- Holds down a removable plate beside a wafer's viewing place, so that the plate comes off for cleaning without tools.
- Heights from the face on which the head bears:
  - plate, 5 mm thick here, with a 4.5 mm hole
  - below it an M4 thread in aluminium, 13 mm deep
  - finger dish round the head: 18 mm across its flat bottom, 29 mm at its rim, 5 mm up
  - slot across the dish's bottom, through the hole's middle: 6.5 mm wide, its floor 1 mm down
  - a transfer arm sweeps past 9 mm up
- Dowels locate the plate, so the screw only clamps, finger-tight.
- Clean room, gloves, isopropanol.
- 240 a year.

The passing arm sets the height. A 7.5 mm head leaves it 1.5 mm of clearance and still stands 2.5 mm above the dish's rim, where fingers can catch it. At 15 mm across, the head leaves 1.5 mm round it at the bottom of the dish and 7 mm at the rim. It bridges the 6.5 mm slot and bears on up to 4.25 mm at either side.

I turn the screw in one piece from aluminium 6061 and anodise it, so no pressed-on head can work loose above the wafers. Finger-tight clamping asks little of the thread. The shank is 14 mm long: 5 mm pass through the plate and 9 mm engage, over twice the diameter, which suits aluminium in aluminium.

Under the head a 3 mm neck, 1.3 mm long, gives the threading tool its run-out, so the head sits flat. The head's upper edge has a 0.5 mm chamfer to spare gloves.

On a head smooth all round, gloves wet with isopropanol can slip, so a screw tightened dry may not come undone by hand. The head therefore has a straight knurl of 1 mm pitch, rolled before anodising and 15 mm across its crests; its 47 grooves run upright and wipe clean. They are 0.4 mm deep and leave the crests 0.2 mm wide, blunt enough for gloves. Rolling raises the crests, so I turn the head to 14.7 mm first, and I face its underside afterwards, so that no burr keeps it off the plate.

The part in build123d (millimetres):

```python
"""Thumb screw."""

import math
from build123d import *

UNDERCUT = {4: 1.3, 5: 1.6, 6: 1.6}
UP = (0, 0, 1)
GROOVES = 47  # of the head's knurl, 1 mm apart


def outline(points):
    """A face through (u, v) or (u, v, corner radius)."""
    turning = sum(a[0] * b[1] - a[1] * b[0] for a, b in zip(points, [*points[1:], points[0]]))
    face = Face(Wire.make_polygon([p[:2] for p in (points if turning > 0 else points[::-1])]))
    for r in {p[2] for p in points if len(p) > 2}:
        face = face.fillet_2d(r, [v for v in face.vertices() if any(p[2:] == (r,) and math.dist(p[:2], (v.X, v.Y)) < 1e-6 for p in points)])
    return face


def turned(profile, mode=Mode.ADD, about=(0, 0)):
    """Revolves (radius, z) points about an upright axis."""
    revolve(Pos(*about) * (Plane.XZ * outline(profile)), Axis((*about, 0), UP), mode=mode)


def stepped(start, *steps, edge=0.3):
    """A shaft from z = start through (diameter, z) steps, chamfered at both ends."""
    points, z = [], start
    for d, end in steps:
        points, z = points + [(d / 2, z), (d / 2, end)], end
    first, last = points[0][0], points[-1][0]
    turned([(0, start), (first - edge, start), (first, start + edge), *points[1:-1], (last, z - edge), (last - edge, z), (0, z)])


with BuildPart() as screw:
    stepped(-14, (4, -UNDERCUT[4]), (3, 0), (15, 7.5), edge=0.5)
    groove = outline([(7.1, 0), (7.55, -0.45), (7.55, 0.45)])  # 0.4 deep; the crests between stay blunt
    extrude([Rot(0, 0, 360 * (k + 0.5) / GROOVES) * groove for k in range(GROOVES)], amount=7.5, dir=UP, mode=Mode.SUBTRACT)

result = screw.part
```
